Joins one drone arm to two folding booms. Datum: fork centre on the arm's axis, x outward.
- Arm tube: 35 mm square inside, ends at x = -90; M5 clearance holes in both sides at x = -117.
- Booms: level, at ±42.5°. Distances below run along each boom.
- Boom socket: 43 mm across, its face at 50. A 9.8 mm tongue, reaching 5.5 mm past the face, turns on a 5 mm dowel in the plane of that face, 14.5 mm toward the boom's outer side. The hinge side is turned 8° toward the underside. Opposite sits a key, 8 mm wide and 4 mm long.
- Lock sleeve: M45 x 1.5 from 33 to 42, then a 43.1 mm bore; its mouth, 46 mm across from 28.5 to 33, needs a seal on 2 mm cord.
- Each boom folds 124° back.
- Three motor leads go to each boom, the largest 5 mm.
- 180 N lifts each boom at 662.
- Spray, dust; 800 yearly.

Two threaded hinge ends at an angle, in one piece, call for milling from 7075-T6. Each spigot is then grooved and threaded on a lathe, and the dowel holes are reamed in a jig.

The rear plug is 34.7 mm square and 45 mm long, for epoxy and two M5 screws. At the tube's end both rotors give 360 N x 0.578 m = 208 N m, or 33 MPa in the plug with its 22 mm bore.

Each spigot carries the M45 thread, then a 43 mm pilot for the sleeve. The thread's relief is 3 mm wide and doubles as the O-ring groove. Two ears of 5 mm take the dowel in a press fit, with 0.1 mm a side for the tongue. A slot opposite takes the key. The hinge side is cut flat from 36 mm outward, so the boom can swing back.

A 16 mm bore leads from each spigot into the arm's bore. Folding and vibration rub the leads on every edge that they cross, and sharp ones can chafe through them, so the bores' mouths and the ears' tips are rounded to 0.5 mm. Plain bores would meet in ridges too thin for that radius. A ball-shaped room of 26 mm, milled through the bores, takes the ridges away, and its lips are rounded to 0.5 mm too; 10 mm of metal stays above and below it. Short edges beside the leads, and the inner ends of the M5 holes, are rounded alike by hand, which the program leaves out. The boom socket's designer is asked for 0.5 mm on the ends of its bore and on its tongue, which the leads also cross. Pockets in the flanks save mass.

The model, in CadQuery:

```python
"""Fork."""

import math
import cadquery as cq


def cos(degrees):
    return math.cos(math.radians(degrees))


def tan(degrees):
    return math.tan(math.radians(degrees))


UP = (True, True, False)
SIDES = (1, -1)
SPLAY = 42.5  # each boom off its arm
BOOM_FOLD = 124
HINGE_CLOCK = 8  # each boom's hinge is turned toward the arm's underside, so that folded booms spread and motors of 110 x 90 pass each other
PLUG, PLUG_L, PLUG_CORNER, PLUG_LEAD, PLUG_SCREW_IN, ARM_BORE = 34.7, 45, 2, 0.8, 27, 22
FORK_BACK, FORK_NECK, FORK_H, FORK_EDGE = -90, 43, 46, 1.5
FORK_FACE, FORK_FACE_OUT = 28, 24  # a boom's face: along the boom, and out to its corner
RECESS_X, RECESS_L, RECESS_H, RECESS_Y, RECESS_R = -48, 52, 28, 19, 6
JOINT, JOINT_D, JOINT_BORE = 50, 43, 16
LEAD_EDGE = 0.5  # radius of the edges that the leads cross; short edges beside the leads are rounded by hand
ROOM_D = 26  # a ball-shaped room where the bores meet, wide enough to keep the booms' bores apart
SLEEVE_M = 45
THREAD_FROM = 32.5
THREAD_TO = 42
GROOVE_D = 42.6
GROOVE_W = 3
HINGE_OUT = 14.5
HINGE_D = 5
HINGE_PRESS = 0.02
LUG, LUG_CHAMFER, TONGUE, EARS, LUG_PLAY, RING_END = 5.5, 3.2, 9.8, 20, 0.1, 4
LUG_FLOOR = LUG * tan(BOOM_FOLD / 2)  # the floors' edges meet at the end of the fold
FLAT_FROM = 36  # a flat from here on lets the joint fold
KEY_W = 8
KEY_H = 4
KEY_PLAY = 0.5
SLEEVE_D = 50


def turned(points):
    """A solid of revolution about z from its (radius, z) outline."""
    return cq.Workplane("XZ").polyline(points).close().revolve(360, (0, 0, 0), (0, 1, 0))


def bored(at, along, d, depth, levels):
    """A drilled hole with its 140 degree point; it widens by a rounded step at each level where it opens on a face, innermost first."""
    r, step = d / 2, LEAD_EDGE + 0.1
    outline = cq.Workplane("XZ").moveTo(0, -1).lineTo(0, depth + r / tan(70)).lineTo(r, depth)
    for k, level in enumerate(levels):
        z = level - 0.02  # just clear of the face, for a clean cut
        outline = (
            outline.lineTo(r + k * step, z + LEAD_EDGE)
            .tangentArcPoint((LEAD_EDGE, -LEAD_EDGE))
            .lineTo(r + (k + 1) * step, z)
        )
    hole = outline.lineTo(r + len(levels) * step, -1).close().revolve(360, (0, 0, 0), (0, 1, 0))
    return hole.val().moved(cq.Location(cq.Plane(at, (0, 1, 0), along)))


SPIGOTS = [
    cq.Location((0, 0, 0), (0, 0, 1), s * SPLAY)
    * cq.Location((0, 0, 0), (1, 0, 0), -s * HINGE_CLOCK)
    * cq.Location(cq.Plane((0, 0, 0), (0, s, 0), (1, 0, 0)))
    for s in SIDES
]  # z along the boom, x to its hinge


def plug(x, way):
    """The square end that is bonded into the arm tube."""
    return (
        cq.Workplane("YZ", origin=(x, 0, 0))
        .rect(PLUG, PLUG)
        .extrude(way * PLUG_L)
        .edges("|X")
        .fillet(PLUG_CORNER)
        .faces(">X" if way > 0 else "<X")
        .edges()
        .chamfer(PLUG_LEAD)
    )


def lug(root, tip, y0, y1):
    """A hinge lug from its root to its chamfered tip, both along z, between y0 and y1."""
    knee = tip + math.copysign(LUG_CHAMFER, root - tip)
    return (
        cq.Workplane("XZ", origin=(HINGE_OUT, y0, 0))
        .polyline([(-LUG, root), (LUG, root), (LUG, knee), (LUG - LUG_CHAMFER, tip), (LUG_CHAMFER - LUG, tip), (-LUG, knee)])
        .close()
        .extrude(y0 - y1)
        .edges("|Y and (not <Z)")
        .fillet(LEAD_EDGE)
    )


def spigot_outline():
    m, groove, pilot = SLEEVE_M / 2, GROOVE_D / 2, JOINT_D / 2
    return [(m, FORK_FACE), (m, THREAD_FROM - GROOVE_W), (groove, THREAD_FROM - GROOVE_W), (groove, THREAD_FROM), (m, THREAD_FROM), (m, THREAD_TO - (m - pilot)), (pilot, THREAD_TO), (pilot, JOINT + 2 * LUG)]  # clear of the ears' tips


def spigot():
    """The fork's half of a boom joint: thread, pilot, two ears and the slot for the key."""
    room = cq.Workplane("XY").box(SLEEVE_D, SLEEVE_D, FLAT_FROM, centered=UP)
    for x, z in ((RING_END, JOINT), (HINGE_OUT + LUG, JOINT - LUG_FLOOR)):
        room = room.union(cq.Workplane("XY", origin=(x - SLEEVE_D / 2, 0, 0)).box(SLEEVE_D, SLEEVE_D, z, centered=UP))
    for s in SIDES:
        room = room.union(lug(JOINT - LUG_FLOOR, JOINT + LUG, s * (TONGUE / 2 + LUG_PLAY), s * EARS / 2))
    key = cq.Workplane("XY", origin=(-JOINT_D / 2, 0, JOINT - KEY_H - KEY_PLAY)).box(JOINT_D, KEY_W + 2 * LUG_PLAY, JOINT, centered=UP)
    pin = cq.Workplane("XZ", origin=(HINGE_OUT, 0, JOINT)).circle((HINGE_D - HINGE_PRESS) / 2).extrude(JOINT_D, both=True)
    half = turned([(0, FORK_FACE), *spigot_outline(), (0, JOINT + 2 * LUG)])
    return half.intersect(room).cut(key).cut(pin)


def fork_plan():
    corner = cq.Location((0, 0, 0), (0, 0, 1), SPLAY) * cq.Location((FORK_FACE, FORK_FACE_OUT, 0))
    x, y, _ = corner.toTuple()[0]
    # each flank is an arc that leaves the neck along x
    dx, dy = x - FORK_BACK, y - FORK_NECK / 2
    half_chord = math.hypot(dx, dy) / 2
    mid_x = FORK_BACK + half_chord
    mid_y = FORK_NECK / 2 + half_chord * math.tan(math.atan2(dy, dx) / 2)
    return (
        cq.Workplane("XY")
        .moveTo(FORK_BACK, -FORK_NECK / 2)
        .lineTo(FORK_BACK, FORK_NECK / 2)
        .threePointArc((mid_x, mid_y), (x, y))
        .lineTo(FORK_FACE / cos(SPLAY), 0)
        .lineTo(x, -y)
        .threePointArc((mid_x, -mid_y), (FORK_BACK, -FORK_NECK / 2))
        .close()
    )


def lead_way():
    """The leads' way through the fork: three bores and the room where they meet, with rounded lips."""
    bores = cq.Workplane("XY").sphere(ROOM_D / 2)
    bores = bores.union(bored((FORK_BACK - PLUG_L, 0, 0), (1, 0, 0), ARM_BORE, PLUG_L - FORK_BACK, [0]))
    for place in SPIGOTS:  # it opens on the ears' floor, the key's slot and the joint's face
        bore = bored((0, 0, JOINT + LUG), (0, 0, -1), JOINT_BORE, JOINT + LUG, [LUG + LUG_FLOOR, LUG + KEY_H + KEY_PLAY, LUG])
        bores = bores.union(bore.moved(place))
    lips = bores.edges("%CIRCLE").filter(lambda e: e.radius() < ROOM_D / 2 - 1 and e.startPoint().Length < ROOM_D)
    return lips.fillet(LEAD_EDGE)


fork = fork_plan().extrude(FORK_H / 2, both=True)
fork = fork.edges("%CIRCLE or (<X and |Y)").chamfer(FORK_EDGE)
fork = fork.union(plug(FORK_BACK, -1))
for place in SPIGOTS:
    fork = fork.union(spigot().val().moved(place))
for s in SIDES:
    recess = (
        cq.Workplane("XZ", origin=(RECESS_X, s * RECESS_Y, 0))
        .rect(RECESS_L, RECESS_H)
        .extrude(-s * FORK_NECK)
        .edges("|Y")
        .fillet(RECESS_R)
    )
    fork = fork.cut(recess)
fork = fork.cut(lead_way())
fork = fork.cut(cq.Workplane("XZ", origin=(FORK_BACK - PLUG_SCREW_IN, 0, 0)).circle(5 / 2).extrude(PLUG, both=True))  # M5

result = fork
```
